In a passive prosthetic leg this upright joins the foot to the shin, turning on a 12 mm ankle axle (the datum) in two flanged bushes, 14 mm outside and 9 mm long, within a 28.4 mm gap in the foot. A strut's eye, 12 mm wide and 9.5 mm in radius, hangs 59 mm up and 2.5 mm ahead on a 12 mm axle with a 25 mm shank and an M8 end screw, and swings from 9° above to 29° below square; 93 mm up, a 37 mm steel adapter stands on top, held by a central M8 bolt that reaches 17.4 mm down into a loose nut, 18 × 13 × 11 mm, its two upper long edges bevelled by 2.6 mm, and by two 4 mm dowels at 5 mm ahead, 9 mm outward and 5 mm behind, 9 mm inward. Every step can bring 135 N m of forward bending, the end stop 219 N m; sweat reaches it, and 40 are made a year.

Bending at every step decides the material. The eye needs a 13.2 mm slot, and a 26 mm body leaves two walls of 6.4 mm, 19 mm deep. Their modulus is 2 × 6.4 × 19² / 6 = 770 mm³, so 135 N m gives 175 MPa, before any rise at the window corners. 7075 aluminium tires at about 160 MPa under a load that reverses, which allows a peak of about 250 MPa under one that comes and goes. That leaves a factor of 1.4 for the corners and for sweat, which pits it: too little for a leg. Titanium grade 5 has the margin, sees 284 MPa at the end stop, and does not mind sweat. It is milled from solid and tumbled.

Two windows share the slot's width. The upper one takes both eye and nut, and its walls keep the nut from turning. The bridge between the windows is cut back at the front, because the eye dips there when it swings 29° down.

The top flares forward to 16.5 mm from the bolt. Bending then pulls the bolt with 135 / 0.0165 = 8.2 kN; at the plain 9.5 mm edge it would be 14.2 kN. Bosses of 1.5 mm thicken the walls around the strut's axle.

The model, in build123d:

```python
"""Upright."""

import math
from build123d import *

LEAD_IN = 0.3
AXLE_D = 12
AXLE_WALL = 4
PIVOT_SCREW_HOLE = 8.4
BUSH_WALL = 1
EYE_BUSH_LENGTH = 12
AXLE_BUSH_D = AXLE_D + 2 * BUSH_WALL
UPRIGHT_DEPTH, UPRIGHT_WIDTH, UPRIGHT_HEIGHT = 19, 26, 93
UPRIGHT_FLARE_X, UPRIGHT_FLARE_FROM, UPRIGHT_FLARE_TO = -16.5, 79, 90
SHOCK_PIN, SHOCK_PIN_BOSS_D, SHOCK_PIN_BOSS = (-2.5, 59), 18, 1.5
SHOCK_PIN_WIDTH = UPRIGHT_WIDTH + 2 * SHOCK_PIN_BOSS
UPRIGHT_WINDOWS = ((13.5, 38), (45.5, 86.5))
WINDOW_RADIUS = 2.6                                             # cutter's corner
CLOCK_PINS = ((-5, -9), (5, 9))
CLOCK_PIN_D = 4
CLOCK_PIN_DEPTH = 5.5
PIN_PRESS = 0.02
EYE_RELIEF_X, EYE_RELIEF_Z = -4, (42, 55)                       # clears the rod's eye with the toe down
PYRAMID_HOLE = 8.3
EYE_FLOAT = 0.6
EYE_SLOT = EYE_BUSH_LENGTH + 2 * EYE_FLOAT


def rounded(corners):
    """A face with straight sides through corners (x, y, radius)."""
    face = Face(Wire.make_polygon([c[:2] for c in corners]))
    for x, y, radius in corners:
        if radius:
            face = face.fillet_2d(radius, [face.vertices().sort_by_distance((x, y, 0))[0]])
    return face if face.normal_at().Z > 0 else -face


def flank(point, y):
    """The plane that looks outward from a side face, at the point (x, z)."""
    return Plane((point[0], y, point[1]), x_dir=(1, 0, 0), z_dir=(0, math.copysign(1, y), 0))


def cross_bore(point, d, width):
    """A through bore along y with a lead-in at each mouth."""
    with Locations(flank(point, -width / 2), flank(point, width / 2)):
        CounterSinkHole(d / 2, d / 2 + LEAD_IN, width, 90)


def axle_bore(point, width, wall):
    """From the inner side to a seat in the outer wall, which the axle's screw goes through."""
    with Locations(flank(point, width / 2)):
        CounterSinkHole(AXLE_D / 2, AXLE_D / 2 + LEAD_IN, width - wall, 90)
        Hole(PIVOT_SCREW_HOLE / 2, width)


def drilled(d, depth, point=118):
    """A blind hole down from z = 0 that ends in a drill's point."""
    return Solid.revolve(Face(Plane.XZ * Wire.make_polygon([(0, 0), (d / 2, 0), (d / 2, -depth), (0, -depth - d / 2 / math.tan(math.radians(point / 2)))])), 360, Axis.Z)


half = UPRIGHT_DEPTH / 2
with BuildPart() as upright:
    with BuildSketch(Plane.XZ) as side:
        add(rounded([(-half, 0, 0), (half, 0, 0), (half, UPRIGHT_HEIGHT, 0), (UPRIGHT_FLARE_X, UPRIGHT_HEIGHT, 0),
                     (UPRIGHT_FLARE_X, UPRIGHT_FLARE_TO, 4), (-half, UPRIGHT_FLARE_FROM, 20)]))
        Circle(half)
        with Locations(SHOCK_PIN):
            Circle(SHOCK_PIN_BOSS_D / 2 + 0.5)
        fillet([v for v in side.vertices() if abs(v.X + half) < 0.01 and abs(v.Y - SHOCK_PIN[1]) < SHOCK_PIN_BOSS_D / 2], 6.5)
    extrude(amount=UPRIGHT_WIDTH / 2, both=True)
    with BuildSketch(Plane.XZ):
        with Locations(SHOCK_PIN):
            Circle(SHOCK_PIN_BOSS_D / 2)
    extrude(amount=UPRIGHT_WIDTH / 2 + SHOCK_PIN_BOSS, both=True)
    with BuildSketch(Plane.YZ):
        for low, high in UPRIGHT_WINDOWS:
            with Locations((0, (low + high) / 2)):
                RectangleRounded(EYE_SLOT, high - low, WINDOW_RADIUS)
    extrude(amount=UPRIGHT_DEPTH, both=True, mode=Mode.SUBTRACT)
    back = upright.faces().filter_by(Axis.X).sort_by(Axis.X)[-1]
    chamfer([edge for window in back.inner_wires() for edge in window.edges()], LEAD_IN)
    with BuildSketch(Plane.YZ.offset(EYE_RELIEF_X)):
        with Locations((0, sum(EYE_RELIEF_Z) / 2)):
            RectangleRounded(EYE_SLOT, EYE_RELIEF_Z[1] - EYE_RELIEF_Z[0], WINDOW_RADIUS)
    extrude(amount=-UPRIGHT_DEPTH, mode=Mode.SUBTRACT)
    cross_bore((0, 0), AXLE_BUSH_D, UPRIGHT_WIDTH)
    axle_bore(SHOCK_PIN, SHOCK_PIN_WIDTH, AXLE_WALL)
    with Locations((0, 0, UPRIGHT_HEIGHT)):
        Hole(PYRAMID_HOLE / 2, UPRIGHT_HEIGHT - UPRIGHT_WINDOWS[1][1] + WINDOW_RADIUS)
    with Locations([(x, y, UPRIGHT_HEIGHT) for x, y in CLOCK_PINS]):
        add(drilled(CLOCK_PIN_D - PIN_PRESS, CLOCK_PIN_DEPTH), mode=Mode.SUBTRACT)

result = upright.part
```
